One fastener holds the upper disc of a cabasa's head on its centre post. It shows in the middle of the instrument's face, so it should look tidy in black, and no loose piece may buzz.

Distances run inward from its seat, which is the floor of a recess in a beech disc.
- The recess is 18 mm across and 4.5 mm deep; nothing may stand out of it.
- A 6.6 mm hole passes through the 5.5 mm of wood below the seat.
- An M6 × 1 internal thread runs from 9.5 to 25.5 mm, and the hole behind it ends at 27.5 mm.

It is tightened to 2 N·m with a common hand tool and pulls with about 1,500 N. Beech starts to crush across the grain at roughly 9 MPa. We use 10,000 a year.

The wood sets the head's size. Its rim is rounded by 0.3 mm underneath, and that edge carries nothing. A 12 mm head would press on the beech with 22 MPa. At 16.5 mm, as drawn, the pressure is 9.1 MPa, which is just over the limit. Before the screw is made, the head must grow to 17 mm: that gives 8.5 MPa and leaves 0.5 mm of room all round. This is still close to the limit, so the joint must be checked for settling. A washer would also spread the load, but could buzz.

The head is 3.8 mm high and lies 0.7 mm below the face, with 0.75 mm of room all round as drawn, and 0.5 mm once it has grown to 17 mm. Its slot is 1.6 mm wide and 1.8 mm deep, for a common flat blade. The 0.3 mm radius under the head just fits the 6.6 mm hole.

The shank is 25 mm long and stops 0.5 mm short of the internal thread's end, with about 15 mm of full thread engaged.

At this volume it is cold headed from C10C steel. The shank is extruded, and a cone is gathered before the wide head is upset. The thread is rolled and the screw blackened.

The model, in CadQuery:

```python
"""Centre screw. The head bears on z = 0."""

import cadquery as cq

RECESS_D = 18
THREAD_D = 6
POINT = 0.6  # chamfer where a thread starts
HEAD_D = 16.5
HEAD_H = 3.8
HEAD_R = 1
NECK_R = 0.3
SLOT_W = 1.6  # for a flat blade, ISO 2380
SLOT_DEPTH = 1.8
SCREW_L = 25

screw = (
    cq.Workplane("XY")
    .circle(HEAD_D / 2)
    .extrude(HEAD_H)
    .faces(">Z")
    .edges()
    .fillet(HEAD_R)
    .faces("<Z")
    .workplane()
    .circle(THREAD_D / 2)
    .extrude(SCREW_L)
)

# both edges of the bearing face: the neck and the rim of the head
screw = screw.faces("|Z").faces("<Z[1]").edges().fillet(NECK_R)
screw = screw.faces("<Z").edges().chamfer(POINT)

result = (
    screw.faces(">Z")
    .workplane(origin=(0, 0, HEAD_H))
    .rect(RECESS_D, SLOT_W)
    .cutBlind(-SLOT_DEPTH)
)
```
